A walker's tray rises on a telescope, and this is its fixed outer member. Its foot, the datum, stands on an aluminium flange with a spigot of 114.35 x 82.6 mm, 2 mm high. Inside, a tube of 82.55 x 63.5 mm slides on plastic guides that need 16 mm of room at the sides and 9.7 mm at front and rear. Four fixed guides sit in the corners from 369 to 457 mm up, each held by two M4 screws, 22 mm off the middle and at heights of 377 and 432 mm. A cover fits round the top, held by two 4.2 mm tapping screws in the rear wall, 12 mm off the middle and 449 mm up. With the patient's weight far back, the guides press with 3.7 kN and the foot takes 520 N m. Stay within 130 x 100 mm outside. Twenty a year are needed, and the walker is lifted by hand.

The inner tube and its guides set a bore of 114.65 x 82.9 mm. Guides on the inner tube slide along most of the bore, so it must have no weld seam: an extruded box tube, sawn and drilled. Aluminium 6061-T6 keeps it light and can be welded to its flange.

With 3 mm walls the outside is 120.65 x 88.9 mm. Its section modulus is about 36,000 mm³, so 520 N m gives 14 MPa at the welded foot. Overall bending therefore doesn't set the wall. The guides' local push does, and it acts in the corners, where the next wall backs it up.

The tube is 457.3 mm long and ends level with the guides' tops. Each side wall has four 5.3 mm holes for the guides' screws; they are wide for M4, so that a guide can settle on its shims before it is tightened. Two 3.3 mm pilot holes near the top of the rear wall take the cover's tapping screws.

CAD program (build123d, mm):

```python
"""Lower column. z runs up from the flange's underside, so the tube's foot, the brief's datum, lies at z = 10.7; y points to the rear."""

from math import radians, sin, tan
from build123d import *

TAPPING_PILOT = 3.3
TUBE_R = 3
LOWER_W, LOWER_D, LOWER_WALL, LOWER_TOP = 120.65, 88.9, 3, 468  # extruded, so that the bore has no seam
FLANGE_T = 12.7
SPIGOT_H = 2
LOWER_FOOT = FLANGE_T - SPIGOT_H
UPPER_SHOE_SCREWS, UPPER_SHOE_HOLE = [(y, z) for y in (22, -22) for z in (388, 443)], 5.3
COLLAR_SCREWS = (12, 460)
SIDE = Plane.YZ  # sketch in y and z, extrude along x
FRONT = Plane(origin=(0, 0, 0), x_dir=(1, 0, 0), z_dir=(0, -1, 0))  # sketch in x and z, extrude along -y
LOW = (Align.CENTER, Align.CENTER, Align.MIN)
CUT = Mode.SUBTRACT
ORIGIN = [(0, 0)]


def pair(x, y):
    return [(x, y), (-x, y)]


def corner_arc(before, at, after, r):
    """Start, middle and end of the arc of radius r that rounds a corner."""
    u, v = (before - at).normalized(), (after - at).normalized()
    half = radians(u.get_angle(v)) / 2
    return at + u * (r / tan(half)), at + (u + v).normalized() * (r / sin(half) - r), at + v * (r / tan(half))


def joined(arcs):
    edges = []
    for arc, following in zip(arcs, arcs[1:] + arcs[:1]):
        if len(arc) == 3:
            edges.append(Edge.make_three_point_arc(*arc))
        if (following[0] - arc[-1]).length > 1e-6:
            edges.append(Edge.make_line(arc[-1], following[0]))
    return Face(Wire(edges))


def outline(corners):
    """A face through corners (x, y) or (x, y, radius)."""
    at = [Vector(c[0], c[1]) for c in corners]
    return joined([corner_arc(at[k - 1], at[k], at[(k + 1) % len(at)], c[2]) if len(c) > 2 and c[2] else (at[k],) for k, c in enumerate(corners)])


def box_corners(x0, x1, y0, y1, r=0):
    return [(x0, y0, r), (x1, y0, r), (x1, y1, r), (x0, y1, r)]


def oblong(w, h, r=0):
    return outline(box_corners(-w / 2, w / 2, -h / 2, h / 2, r))


def prism(face, z0, z1, plane=Plane.XY, mode=Mode.ADD):
    return extrude(plane.offset(min(z0, z1)) * face, abs(z1 - z0), dir=plane.z_dir, mode=mode)


def rounds(d, z0, z1, spots=ORIGIN, plane=Plane.XY, mode=Mode.ADD):
    with Locations(*[plane.location * Pos(x, y, min(z0, z1)) for x, y in spots]):
        Cylinder(d / 2, abs(z1 - z0), align=LOW, mode=mode)


def holes(d, z0, z1, spots=ORIGIN, plane=Plane.XY):
    rounds(d, z0, z1, spots, plane, CUT)


def tube_section(w, h, wall, r=TUBE_R):
    return Face(oblong(w, h, r).outer_wire(), [oblong(w - 2 * wall, h - 2 * wall, max(r - wall, 0)).outer_wire()])


with BuildPart() as p:
    prism(tube_section(LOWER_W, LOWER_D, LOWER_WALL), LOWER_FOOT, LOWER_TOP)
    holes(UPPER_SHOE_HOLE, -LOWER_W, LOWER_W, UPPER_SHOE_SCREWS, SIDE)
    holes(TAPPING_PILOT, -LOWER_D, 0, pair(*COLLAR_SCREWS), FRONT)

result = p.part
```
